Half the rotors on a six-rotor cargo drone turn anticlockwise, seen from above, and each needs a propeller that lifts 37 N from at most 0.64 N m. Hover takes 13.9 N, and an unloaded motor reaches 20,000 rpm at 22.2 V.

The hub stands on a serrated metal seat of 14 mm diameter, with a 5 mm shaft through it. The shaft's M5 thread begins 6.5 mm above the seat and ends at 16.5 mm. A flanged lock nut, 6.2 mm high and 11.8 mm across, clamps the hub. Just below the seat the motor spreads to 39.5 mm across. Neighbouring rotors are 274 mm away and need about 20 mm between tips. Grit and grass strikes are expected, so propellers are replaced often. Production is 6,000 a year.

The spacing settles the diameter: 274 less 20 leaves 254 mm. Three blades add area inside that circle. Glass-filled nylon moulds the twist at no extra cost and survives small strikes better than a brittle material.

The pitch is 127 mm a turn. Inside about 45 mm radius the true pitch angle would pass 24°, so I hold it there; a steeper root would make the hub taller for little lift. Seen from above, the blade is widest, 20.7 mm, at about 36 to 50 mm radius. Thickness falls from 4.2 mm near the hub to 1 mm at the tip, and a 0.6 mm land keeps both edges mouldable. A 2 mm blend joins each blade to the hub. Root stress is estimated at 53 MPa at full throttle and has to be tested.

The hub is 19 mm across and 8.5 mm high, so with the nut it takes 14.7 mm of the 16.5 mm shaft. Six pockets from below prevent a thick lump that would sink, and leave webs for the serrations to grip.

CAD program (build123d, mm):

```python
"""Anticlockwise propeller."""

import math
from functools import cache
from build123d import *

DRAFT, BORE_DRAFT = 1, 0.6
HUB_D = 19
HUB_H = 8.5
HUB_BORE = 5.1
BLADES = 3
HUB_POCKET, HUB_POCKET_ARC = (4.6, 7.4), 46
PITCH, STEEPEST = 127, 24           # the advance of one turn; the blade's angle stops growing toward the hub
BLADE = [  # radius, trailing and leading edge across the blade, height of the chord's middle, thickness
    (6, -4.5, 4.5, 4.0, 3.4),
    (14, -6.2, 8.0, 4.0, 4.2),
    (24, -8.3, 9.6, 4.3, 4.1),
    (36, -10.0, 10.7, 4.8, 3.7),
    (50, -9.6, 11.1, 5.3, 3.2),
    (66, -8.1, 11.0, 5.7, 2.7),
    (82, -6.7, 10.3, 5.8, 2.2),
    (98, -5.4, 8.9, 5.6, 1.8),
    (112, -4.4, 6.7, 5.3, 1.5),
    (122, -3.5, 4.7, 5.1, 1.2),
    (127, -2.6, 2.2, 5.0, 1.0)]
BLADE_EDGE = 0.6                    # land on both edges
BLADE_BLEND = 2                     # from each blade into the hub, all round
UP = (Align.CENTER, Align.CENTER, Align.MIN)
BORE_SLOPE = math.tan(math.radians(BORE_DRAFT))
FLIP = Rot(180, 0, 0)


def pin(d, length, plane=Plane.XY, slope=BORE_SLOPE):
    """A drafted core pin or boss: d across at the plane, thinner along its normal."""
    return Solid.make_cone(d / 2, d / 2 - slope * length, length, plane)


def drafted(sketch, height, z=0.0, angle=DRAFT):
    """The sketch, laid at z and drawn out by height (up or down), narrowing as it goes."""
    base, pull = Plane.XY.offset(z), Vector(0, 0, math.copysign(1, height))
    prisms = [Solid.extrude(base * face, pull * abs(height)) for face in sketch.faces()]
    return [prism.draft([f for f in prism.faces() if abs(f.normal_at().Z) < 0.5], Plane(base.origin, z_dir=pull), angle) for prism in prisms]


def sector(r0, r1, arc, corner=0.0):
    """A piece of a ring that lies about +x."""
    with BuildSketch() as piece:
        with BuildLine():
            inner = CenterArc((0, 0), r0, -arc / 2, arc)
            outer = CenterArc((0, 0), r1, -arc / 2, arc)
            Line(inner @ 0, outer @ 0)
            Line(inner @ 1, outer @ 1)
        make_face()
        if corner:
            fillet(piece.vertices(), corner)
    return piece.sketch


def blade_rows():
    """Radius, trailing and leading edge as (across, high), and thickness, with each chord set to the pitch."""
    rows = []
    for radius, trail, lead, middle, thick in BLADE:
        rise = min(PITCH / (2 * math.pi * radius), math.tan(math.radians(STEEPEST))) * (lead - trail) / 2
        rows.append((radius, (trail, middle - rise), (lead, middle + rise), thick))
    return rows


def blade_section(radius, trail, lead, thick, hand):
    """An aerofoil across the blade, slightly rounded below, thickest a third of the way back."""
    def point(part, above):
        return Vector(radius, hand * (lead[0] + (trail[0] - lead[0]) * part), lead[1] + (trail[1] - lead[1]) * part + above)
    shape = ((0, 0), (0.06, 0.5), (0.16, 0.85), (0.33, 1), (0.55, 0.84), (0.8, 0.44), (1, 0))
    steps, fat = [part for part, _ in shape], thick - BLADE_EDGE
    back = [point(part, BLADE_EDGE / 2 + 0.8 * fat * full) for part, full in shape]
    face = [point(part, -BLADE_EDGE / 2 - 0.2 * fat * full) for part, full in shape]
    return Wire([Edge.make_spline(back, parameters=steps), Edge.make_line(back[-1], face[-1]),
                 Edge.make_spline(face[::-1], parameters=[1 - s for s in steps[::-1]]), Edge.make_line(face[0], back[0])])


def make_propeller(hand):
    blade = Solid.make_loft([blade_section(*row, hand) for row in blade_rows()])
    spare = 2 * BLADE_BLEND             # the blends run out over both ends of the hub, which is then cut to height
    with BuildPart() as propeller:
        add(pin(HUB_D + 2 * spare * BORE_SLOPE, HUB_H + 2 * spare, Plane.XY.offset(-spare).rotated((0, 0, 180 / BLADES))))
        with PolarLocations(0, BLADES):
            add(blade)
        hub = propeller.faces().filter_by(GeomType.CONE)[0]
        fillet([edge for root in hub.inner_wires() for edge in root.edges()], BLADE_BLEND)
        with Locations(Pos(0, 0, HUB_H), FLIP):
            Cylinder(HUB_D / 2 + BLADE_BLEND, 2 * spare, align=UP, mode=Mode.SUBTRACT)
        fillet(propeller.faces().sort_by_distance((0, 0, HUB_H))[0].edges(), 0.8)
        with PolarLocations(0, 2 * BLADES, start_angle=30):
            add(drafted(sector(*HUB_POCKET, HUB_POCKET_ARC, 0.6), HUB_H - 2.5), mode=Mode.SUBTRACT)
        with Locations((0, 0, HUB_H)):
            Hole(HUB_BORE / 2, HUB_H)                   # 5 mm propeller shaft
    return propeller.part


@cache
def make_anticlockwise_propeller():
    return make_propeller(1)


result = make_anticlockwise_propeller()
```
